Two collars grip the end of an aircraft's arm tube and carry a motor above it. The part wanted here joins the collars underneath and gives the nuts of their long bolts something to bear on.

- Datum: the point midway between the collars, on their flat undersides; x runs along the arm.
- Bolts: M3 at x ±24.5, y ±17 mm, with nuts 5.5 mm across flats.
- A 2 mm spring pin, flush with the collar's underside at x -24.5, y 0, must not be able to drop out.
- The tube lies 3 mm above the undersides.
- Load: 25 N of motor thrust, shared by the four bolts.
- It sits at the end of a long arm, so every gram counts.
- The shop routs sheet and stocks no carbon sheet. Yearly need: 1,200.

The load is slight: 25 / 4 = 6.25 N at each nut, plus the bolts' own tension, which passes straight into the collars. A 1.5 mm sheet of phenolic laminate is enough, routed to a plain 57 x 42 mm rectangle. That leaves 4 mm from each bolt's centre to both edges, so the nuts bear fully.

Mass comes out of the middle. Two 13 mm holes, an 8 mm hole between them and two 32 x 4 mm slots remove material away from the bolts. The slots end 7 mm short of the bolt holes.

The sheet stays whole at x -24.5 on the centre line. There it covers the pin from below, so the pin can't drop out if it works loose.

The model, in CadQuery:

```python
"""Under plate, from the brief's datum: z = 0 is the face against the collars, and z points down, away from the tube."""

import cadquery as cq

CORNERS = ((1, 1), (-1, 1), (-1, -1), (1, -1))
CLEAR = {2: 2.2, 3: 3.2}  # close clearance holes
MOUNT_X = 24.5
MOUNT_Y = 17
UNDER_T = 1.5
MOUNT_W = 42


def quartered(x, y):
    return [(sx * x, sy * y) for sx, sy in CORNERS]


plate = (
    cq.Workplane("XY")
    .rect(2 * MOUNT_X + 8, MOUNT_W)
    .extrude(UNDER_T)
    .edges("|Z")
    .fillet(4)
    .faces(">Z")
    .workplane(origin=(0, 0, UNDER_T))
    .pushPoints([(-13, 0), (13, 0)])
    .hole(2 * 6.5)
    .pushPoints([(0, 0)])
    .hole(2 * 4)
    .pushPoints([(0, 15.5), (0, -15.5)])
    .slot2D(32, 4)
    .cutThruAll()
    .pushPoints(quartered(MOUNT_X, MOUNT_Y))
    .hole(CLEAR[3])
)

result = plate
```
